Twelve thousand of these clamps are needed a year, 24 for each sheet-metal folder, to hold its removable fingers to the beam. An M10 screw comes through the finger from the front, reaches 17 mm past its back and is tightened to 50 N m; the clamp has to pull the finger's back and the beam's lip together, two faces in one plane that meet 10 mm up the slope from the screw's axis, with a wall 22 mm deep ending the lip at 33 mm in a root radius of 2 mm. That plane overhangs the table at 45° and is 44 mm above it at the screw, sheet slides in beneath so at least 15 mm must stay free, the narrowest finger is 25 mm wide, screws stand as close as 25 mm, and nobody can reach in to hold the clamp while the screw is turned.

With no hand on it, the clamp must carry its own thread and stop itself from turning. Its toe ends 32 mm from the screw, 1 mm short of the lip's wall, so without play a corner meets the wall after about 7°. With a 1 mm chamfer on the toe, which clears the root radius only while the clamp is square, that corner would then land on the radius while the clamp is still 1 mm off the lip, and could keep the toe from seating. The chamfer is therefore 3 mm: at the turned corner it begins 1 mm short of the radius and ends 1 mm beyond it. That leaves 18 mm of toe to bear.

The toe is still too short to stop the clamp surely. The screw has 0.5 mm of play in the finger's 11 mm hole, and a slack finger can slip 0.5 mm down the slope, so the wall can stand 34 mm from the screw's axis. The corner reaches only √(32² + 10²) = 33.5 mm, and the clamp can then turn past. The toe must grow to 33 mm before any clamps are made: its corner then reaches 34.5 mm, and the screw's play still lets the toe in beside the wall.

The screw pulls with about 50 / (0.2 × 0.01) = 25 kN. The middle is relieved by 0.5 mm, so that only an 8 mm heel and 18 mm of toe bear. As the bar bows, the load moves to the pads' inner edges: 25,000 × 22 × 11 / 33 / (10 × 19.5² / 6) = 290 N/mm² beside the hole. Mild steel would yield, hence C45.

Bright 20 mm square bar leaves 5 mm between clamps at the closest screws. A square heel would hang 8.5 mm over the table; a 15 mm mitre makes that 19 mm. The bar is sawn with this mitre, then relief and thread are cut in one set-up.

The model, in build123d:

```python
"""Finger clamp. About its screw. Its heel bears on the finger's back and its toe on the beam's lip, both on z = 0."""

from build123d import *

CLAMP_TOE_EDGE = 3
SCREW_D = 10
CLAMP_W, CLAMP_HEEL, CLAMP_TOE, CLAMP_HEEL_PAD, CLAMP_TOE_PAD, CLAMP_RELIEF, CLAMP_MITRE = 20, 30, 32, 8, 21, 0.5, 15

with BuildPart() as clamp:
    with Locations((0, -CLAMP_HEEL)):
        Box(CLAMP_W, CLAMP_HEEL + CLAMP_TOE, CLAMP_W, align=(Align.CENTER, Align.MIN, Align.MAX))
    chamfer(clamp.edges().group_by(Axis.Y)[-1].sort_by(Axis.Z)[-1], CLAMP_TOE_EDGE)  # clears the lip's 2 mm root radius, even with a corner turned against the wall
    chamfer(clamp.edges().group_by(Axis.Y)[0].sort_by(Axis.Z)[0], CLAMP_MITRE)  # leaves 19 over the bed
    with Locations((0, CLAMP_HEEL_PAD - CLAMP_HEEL)):
        Box(CLAMP_W, CLAMP_HEEL + CLAMP_TOE - CLAMP_HEEL_PAD - CLAMP_TOE_PAD, CLAMP_RELIEF, align=(Align.CENTER, Align.MIN, Align.MAX), mode=Mode.SUBTRACT)
    Hole(SCREW_D / 2)

result = clamp.part
```
